The deck of a 12 t cart overhangs its main girders at both sides. Seven ribs per side support the 12 mm deck plate there, and you're designing the rib.

- Datum: the girder's outer face. The rim's inner face is 288 mm away, and the deck's edge 315.
- Girder and rim are both 80 mm deep under the plate. The girder is a hollow section with corners of 20 mm radius, so only the middle 40 mm of its face is flat. The rib is welded to girder, rim and plate, and mustn't hang lower than they do.
- A flat bar 30 wide and 10 high runs unbroken along the inside of the rim, level with its lower edge. The rib has to let it pass.
- A crane may land half the rated load along the deck's edge. Shared by seven ribs, that is 8.4 kN each at the edge.
- Yearly need: 280.

Each rib works as a short cantilever from the girder, with the deck plate as its upper flange. It is a 12 mm S235 plate, 288 mm long and the full 80 mm deep.

At the girder, 8.4 kN x 315 mm makes 2.6 kN m. With about 300 mm of deck plate acting along, the rib's lower edge sees roughly 95 MPa. The joint itself sees more, as the girder's rounded corners leave only 40 mm of flat face to weld to: about 160 MPa at the lower end of that weld, against a yield of 235. That takes a fillet of 6 mm throat on each side, to match the 12 mm plate. The bare rib would see 207 MPa, close to yield, and its 40 mm joint over 800, so the weld to the plate is vital.

At the rim end the lower corner is cut away, 32 mm long and 12 high, with a 3 mm radius inside. That clears the 30 x 10 bar by 2 mm and leaves 68 mm of height for the weld to the rim. The moment is small there, so the notch costs no useful strength. Laser cutting makes outline and notch in one go.

The part in CadQuery (millimetres):

```python
"""Deck rib. The origin is at the middle of its lower edge: the girder's face is at x = +144, the rim's at x = -144, and y points up to the deck plate."""

import cadquery as cq

WIDTH = 1750
INSET = 15  # the rim's outer face stands this far inside the deck's edge
PLATE = 12
SIDE_Y = WIDTH / 2 - INSET
BAR = 10  # height of the flat bar along the rim
LIFT_Y = 480
RIM_H = 80
GIRDER = (160, RIM_H, 10, 20)
RIB_L = SIDE_Y - PLATE - LIFT_Y - GIRDER[0] / 2
EDGE_RAIL = (30, BAR)

notch = (
    cq.Workplane("XY")
    .box(2 * EDGE_RAIL[0] + 4, 2 * EDGE_RAIL[1] + 4, PLATE)
    .edges("|Z")
    .fillet(3)
    .translate((-RIB_L / 2, 0, 0))
)

rib = (
    cq.Workplane("XY")
    .box(RIB_L, RIM_H, PLATE, centered=(True, False, True))
    .cut(notch)  # passes the edge rail
)

result = rib
```
